The gas spring that balances a crusher's 42 kg hinged hood has to pass outside the machine's deck, so its upper end must be held well away from the hood's back. This part joins two parallel steel faces 126.5 mm apart and centred on one line: a foot plate on the hood, 100 mm wide and 80 mm high, and a pad, 50 mm wide and 70 mm high, with the spring's ball joint on the same line, 25 mm beyond the pad's near face. The spring pushes with 900 N square to that line, and while the hood opens by 134° the push turns through about 90° relative to the hood, from nearly upright to nearly level; the machine stands under a roof, and 300 are made a year.

The push comes from every direction between upright and level, so the arm must be stiff both ways. A rectangular tube of 60 x 40 x 4 mm does that.

The ball is 151.5 mm from the foot plate, so the moment there is 900 N x 151.5 mm = 136 N m. In its weaker direction the tube has a section modulus of about 8,100 mm³, which gives 17 MPa. A flat bar of 60 x 12 mm weighs about the same, but across its thickness it has only 1,440 mm³ and would see 95 MPa.

The 60 mm side stands upright. That leaves 5 mm all round on the pad, and at least 10 mm on the foot plate, for the welds. S235 tube is a stock section and welds readily. It needs only two square saw cuts, 126.5 mm apart, and no holes.

The part in CadQuery (millimetres):

```python
"""Spring arm. It stands on the foot plate's face at z = 0, and its length runs along z; y is upright on the shut hood."""

import cadquery as cq

CHANNEL_FLANGE = 43
WEB_Y = 234  # backs of the skid rails and legs
FRAME_Y = WEB_Y + CHANNEL_FLANGE
CASE_Y = 140
HOOD_PLAY = 2.5  # each side, wherever the hood passes the casing
HOOD_Y = CASE_Y + HOOD_PLAY
STUD_PAD_Y = FRAME_Y
ARM_FOOT_T = 8
ARM_W, ARM_H, ARM_WALL, ARM_R, ARM_L = 40, 60, 4, 8, STUD_PAD_Y - HOOD_Y - ARM_FOOT_T  # ends in line with the deck's edge

result = (
    cq.Workplane("XY")
    .box(ARM_W, ARM_H, ARM_L, centered=(True, True, False))
    .edges("|Z")
    .fillet(ARM_R)
    .faces("|Z")
    .shell(-ARM_WALL)
)
```
